Three circuit boards stand in a row in a racing quadcopter's bay, each on four M2 screws that come up through the floor. This part carries the screws' line on one side. Datum in mm: the bay's floor, midway along that line.

- Screws at ±10, ±22 and ±42 along the line.
- All board undersides lie 5 above the floor.
- On the four-screw middle station (±10), an M2 nut, 1.6 thick, sits on each screw directly under the board.
- The floor is that of a tray, 90 long and 1 deep. Each end wall has a round-ended notch on the line, down to the floor; the two are 96.2 apart overall and 5 wide.
- Components hang 0.8 below the middle board.
- A battery strap crosses the floor 5.1 to one side of the line.
- At full thrust the boards press down with about 2 N in all.
- The bay may reach 60 °C. 200 are needed each year.

Six loose spacers would have to be lined up over their screws by hand. Here they are one piece: a strip 96 x 4.8 mm and 2 mm thick, with six round posts. Its ends drop into the end walls' notches with 0.1 mm of play, so every hole stands over its screw before any screw goes in.

The outer four posts are 5 mm high, the height of the boards. The two middle ones are only 3.4 mm, because a 1.6 mm nut lies on top of each. That nut locks the screw to the floor as a stud, and the board then rests on it.

The strip's top is 2.2 mm below the hanging components, and its edge is 2.7 mm from the strap. Holes are 2.3 mm with a lead-in from below.

The load is slight, so heat chooses the material: PETG, printed flat with the posts up and no supports.

CAD program (CadQuery, mm):

```python
"""Board rail. Its ends lie in notches of the tray. The two middle posts are lower by a nut, which holds each stack screw as a stud."""

import cadquery as cq

TRAY_L = 90
LEAD_IN = 0.3
CORNERS = [(1, -1), (1, 1), (-1, 1), (-1, -1)]  # signs of x and y for a station's four screws
STATION = 20
STATION_PITCH = 32
M2_CLEAR = 2.3
POST_D = 4.8
POST_H = 5
RAIL_T = 2
M2_NUT_T = 1.6
RAIL_L = TRAY_L + 6  # each end lies in a notch of the tray's end wall


def station_holes(y):
    return [(sx * STATION / 2, y + sy * STATION / 2) for sx, sy in CORNERS]


BOARD_SCREWS = [hole for k in (0, 1, -1) for hole in station_holes(k * STATION_PITCH)]


def pilot(d, depth):
    """A hole upward from z = 0, with its lead-in."""
    return turned((0, 0), (d / 2 + LEAD_IN, 0), (d / 2, LEAD_IN), (d / 2, depth), (0, depth))


def turned(*profile):
    """A solid of revolution about z through (radius, z) corners."""
    return cq.Workplane("XZ").polyline(profile).close().revolve(360, (0, 0), (0, 1))


posts = [(0, y) for x, y in BOARD_SCREWS if x > 0]
rail = (
    cq.Workplane("XY")
    .slot2D(RAIL_L, POST_D, 90)
    .extrude(RAIL_T)
    .pushPoints(posts[:2])
    .circle(POST_D / 2)
    .extrude(POST_H - M2_NUT_T)
    .pushPoints(posts[2:])
    .circle(POST_D / 2)
    .extrude(POST_H)
    .edges("<Z")
    .chamfer(LEAD_IN)
)
for x, y in posts:
    rail = rail.cut(pilot(M2_CLEAR, POST_H).translate((x, y, 0)))

result = rail
```
